Six loose clamping jaws in a 25,000 rpm spindle have to stay evenly spaced round their bush, or the shaft loses its balance; this part spaces them. Going forward from the bush's 22.4 mm flange, there is a 15 mm diameter for 2.5 mm, an 11 mm neck for 4.3 mm that holds the jaws' feet, and a 15 mm collar for 4 mm, over which the part must pass when fitted. The feet end 2.9 mm from the flange, the jaws rock 4.3 degrees and have parallel 3 mm gaps between them, everything turns inside a 22.8 mm bore with coolant mist and metal paste about, and we build 300 spindles a year with one in each.

Spacing six jaws without hindering their rocking calls for a finger in each gap. The part is a ring with six fingers, each 2.7 mm wide, which leaves 0.15 mm beside each jaw.

The ring is 2.5 mm thick and fills the seat next to the flange, 0.4 mm clear of the feet. The fingers reach 6.3 mm forward, past the whole foot and 2 mm over the front collar. A 15.05 mm bore slides over that collar and centres the part on the seat, where it is bonded. The outside is 22.4 mm, 0.2 mm clear of the shaft all round.

At full speed each finger weighs 0.5 g and pulls outward with about 32 N. Acting 3.15 mm from the root, that bends it to about 16 MPa. The part carries no clamping force, so 42CrMo4 is used without hardening. It is turned, and the spaces between the fingers are milled.

CAD program (OpenSCAD, mm):

```openscad
// Jaw spacer. Its fingers keep the jaws evenly spaced, and the shaft in balance.
// z = 0 is the ring's front face, 2.5 forward of the bush's flange; z rises toward the flange, so the fingers point down.

$fn = 96;
eps = 0.01;

PLAY = 0.1;
COLLAR_D = 15;
JAWS = 6;
JAW_HEAD_D = 24.6;
JAW_BACK_D = 22.4;
CROWN_H = 2.5;
FINGER_W = 2.7;
FINGER_H = 6.3;

function polar(r, angle) = [r * cos(angle), r * sin(angle)];

// Half section of a round piece from its outside and inside, each as [diameter, height], rising.
module section(outside, inside) {
    polygon([
        for (p = outside) [p[0] / 2, p[1]],
        for (i = [len(inside) - 1 : -1 : 0]) [inside[i][0] / 2, inside[i][1]]
    ]);
}

// A plain diameter with both ends chamfered.
function outer(d, z0, z1, c = 0.3) =
    [[d - 2 * c, z0], [d, z0 + c], [d, z1 - c], [d - 2 * c, z1]];

// A plain bore with both mouths chamfered.
function inner(d, z0, z1, c = 0.3) =
    [[d + 2 * c, z0], [d, z0 + c], [d, z1 - c], [d + 2 * c, z1]];

CROWN_OUT = outer(JAW_BACK_D, -FINGER_H, CROWN_H);
CROWN_IN = inner(COLLAR_D + PLAY / 2, -FINGER_H, CROWN_H);

// One jaw's share of the ring, less the gaps.
module sector(gap) {
    tip = gap / 2 / sin(180 / JAWS);
    translate([tip, 0])
        polygon([[0, 0], polar(JAW_HEAD_D, -180 / JAWS), polar(JAW_HEAD_D, 180 / JAWS)]);
}

difference() {
    rotate_extrude()
        section(CROWN_OUT, CROWN_IN);

    translate([0, 0, -FINGER_H - eps])
        linear_extrude(FINGER_H + eps)
            for (i = [0 : JAWS - 1])
                rotate(i * 360 / JAWS)
                    sector(FINGER_W);
}
```
